Two of these stand on a mower's cutting deck and steer it as it rises and falls in the frame.

- Datum: the floor of the steel socket on the deck. The socket is 20.1 mm in bore and 32 mm deep. Below its floor a 15 mm hole runs 29 mm down to the deck's underside, where there is room for a washer and nut.
- Guide: a bronze bush on the frame, 21 mm in bore. Its middle is between 102 mm (highest cut) and 232 mm (lowest) above the datum.
- Load: 1,800 N sideways at the bush, when one side of the deck hits a stump.
- The deck's weight hangs on other links. If those are off and the machine is hoisted, the post must still keep the deck from dropping out.
- Dust and wet grass; 600 a year.

At the lowest cut the bush is 200 mm above the socket's mouth, so the post bends with 1,800 × 0.2 = 360 N m. On a 20 mm round that is 458 MPa. Mild steel would stay bent, so the post is 42CrMo4 bright bar, bought quenched and tempered. It needs no heat treatment here, only turned ends and zinc plating.

The plain length is 302 mm, which leaves about 60 mm above the guide at the lowest cut. Its lower end fills the socket, which takes the bending. An M14 stud, 52 mm long, goes on through the deck and only draws the post home; its nut and washer leave about 3 mm of thread showing.

The top has 22 mm of M14 thread for a washer and nut too wide for the bush, which catch the deck. Each thread ends in a 4 mm relief, so the nut or socket seats on a clean shoulder.

The model, in CadQuery:

```python
"""Guide post."""

import cadquery as cq

POST_RELIEF = (4, 11)
POST_D = 20
POST_TOP = 541
POST_THREAD = 14
POST_FOOT = (40, 50)
POST_SOCKET = 32
POST_PLATE_T = 8
DECK_Z = 213


def threaded_end(d, shoulder, length, relief, root):
    """(radius, z) from a shoulder over a relief and a thread to its chamfered tip; a negative length runs down."""
    way, edge = (1 if length > 0 else -1), (d - root) / 2
    return [(root / 2, shoulder), (root / 2, shoulder + way * relief), (d / 2, shoulder + way * relief), (d / 2, shoulder + length - way * edge), (root / 2, shoulder + length)]


POST_L, POST_THREAD_L, POST_STUD_L = POST_TOP - DECK_Z - POST_PLATE_T - POST_FOOT[1] + POST_SOCKET, 22, 52
GUIDE_POST = [(0, -POST_STUD_L), *threaded_end(POST_THREAD, 0, -POST_STUD_L, *POST_RELIEF)[::-1], (POST_D / 2 - 0.5, 0), (POST_D / 2, 0.5),
              (POST_D / 2, POST_L - 0.5), (POST_D / 2 - 0.5, POST_L), *threaded_end(POST_THREAD, POST_L, POST_THREAD_L, *POST_RELIEF), (0, POST_L + POST_THREAD_L)]

result = cq.Workplane("XZ").polyline(GUIDE_POST).close().revolve(360, (0, 0, 0), (0, 1, 0))
```
